- A cross head travels 1,620 mm over a cart's deck, and an 8 mm cable follows it from a spring reel. This arm holds the cable's end in line with the reel.
- Datum: the end face and axis of the head's 70 mm square tube. "Out" is beyond the end face.
- Cable line: 98 out, 11 above the axis, parallel to the travel. The bought clamp has an M6 hole 28 from the cable, and its foot lies 5 below the cable line.
- Tube: M6 clearance holes in its top, 11 and 26 inward, over threads in a plug inside. A lifting eye begins 37 inward.
- A hook turns on the tube's axis, from 1 to 16 out. Its straight top edge lies 28 above the axis and tilts up by 20°.
- Guide rollers pass beneath, their tops 10 below the axis.
- Reel pull: about 30 N.
- 10 a year.

The cable lies beyond the hook and lower than the tube's top, so the arm must go over the hook and down again. A strip with two bends does it: laser-cut S235, 20 wide and 5 thick.

The upper leg lies on the tube, 35 above the axis, which leaves 7 mm over the hook and still 1.5 mm when it is raised. It starts 35 inward, just short of the lifting eye, and takes both screws. The strip turns down with its inner face 27 out, 11 mm clear of the hook. It turns outward again so that its top is 6 above the axis, which is where the clamp's foot belongs. Its underside then passes 11 mm over the guide rollers.

An M6 thread 70 out takes the clamp, whose 28 mm tail brings the cable to 98. The load is small: 30 N at 109 mm from the nearer screw bends the strip edgewise with about 10 MPa. The 5 mm is there to hold the thread.

CAD program (FreeCAD, mm):

```python
"""Tow arm. The tube's end face is at y = 668, with +y outward; its axis is at x = 0, z = 669."""

import FreeCAD as App
import Part
from FreeCAD import Vector

CLEAR = {3: 3.4, 4: 4.5, 5: 5.5, 6: 6.6, 8: 9, 10: 11, 12: 13.5, 16: 17.5}
DECK_Z = 555
BASE_T = 15
BASE_Z = DECK_Z + BASE_T
CLIP_REACH = 28
REEL_H = 170
REEL_WINDING = 60
TRAIL_Y, TRAIL_Z = 766, BASE_Z + REEL_H - REEL_WINDING  # the head's cable runs straight off the reel, clear above the guide rollers
TOW_ARM_W, TOW_ARM_T, TOW_ARM_Y, TOW_SCREW_Y = 20, 5, (633, 700, 752), (642, 657)
HEAD_Z = 669
HEAD_TUBE = 70


def holes(shape, d, start, end, spots):
    cutters = [Part.makeCylinder(d / 2, end - start, Vector(x, y, start)) for x, y in spots]
    return shape.cut(cutters)


def round_bends(shape, corners, radius):
    """Fillets the edges across the sheet at the given (y, z) corners."""
    middles = [Vector(0, y, z) for y, z in corners]
    edges = [e for e in shape.Edges if any(e.CenterOfMass.distanceToPoint(m) < 0.001 for m in middles)]
    return shape.makeFillet(radius, edges)


TOW_CLIP_Y, TOW_CLIP_Z = TRAIL_Y - CLIP_REACH, TRAIL_Z - 5


def make_tow_arm():  # reaches over the far hook and holds the cable in line with its reel
    (root, knee, tip), top = TOW_ARM_Y, HEAD_Z + HEAD_TUBE / 2 + TOW_ARM_T
    t = TOW_ARM_T
    corners = [(tip, TOW_CLIP_Z), (knee, TOW_CLIP_Z), (knee, top), (root, top)]
    back = [(tip, TOW_CLIP_Z - t), (knee - t, TOW_CLIP_Z - t), (knee - t, top - t), (root, top - t)]
    points = [Vector(-TOW_ARM_W / 2, y, z) for y, z in corners + back[::-1]]
    section = Part.Face(Part.makePolygon(points + points[:1]))
    arm = section.extrude(Vector(TOW_ARM_W, 0, 0))

    arm = round_bends(arm, [corners[1], back[2]], t)  # inside of the bends
    arm = round_bends(arm, [back[1], corners[2]], 2 * t)  # outside of the bends

    arm = holes(arm, CLEAR[6], top - t, top, [(0, y) for y in TOW_SCREW_Y])
    arm = holes(arm, 6, TOW_CLIP_Z - t, TOW_CLIP_Z, [(0, TOW_CLIP_Y)])
    return arm


result = make_tow_arm()
Part.show(result)
```
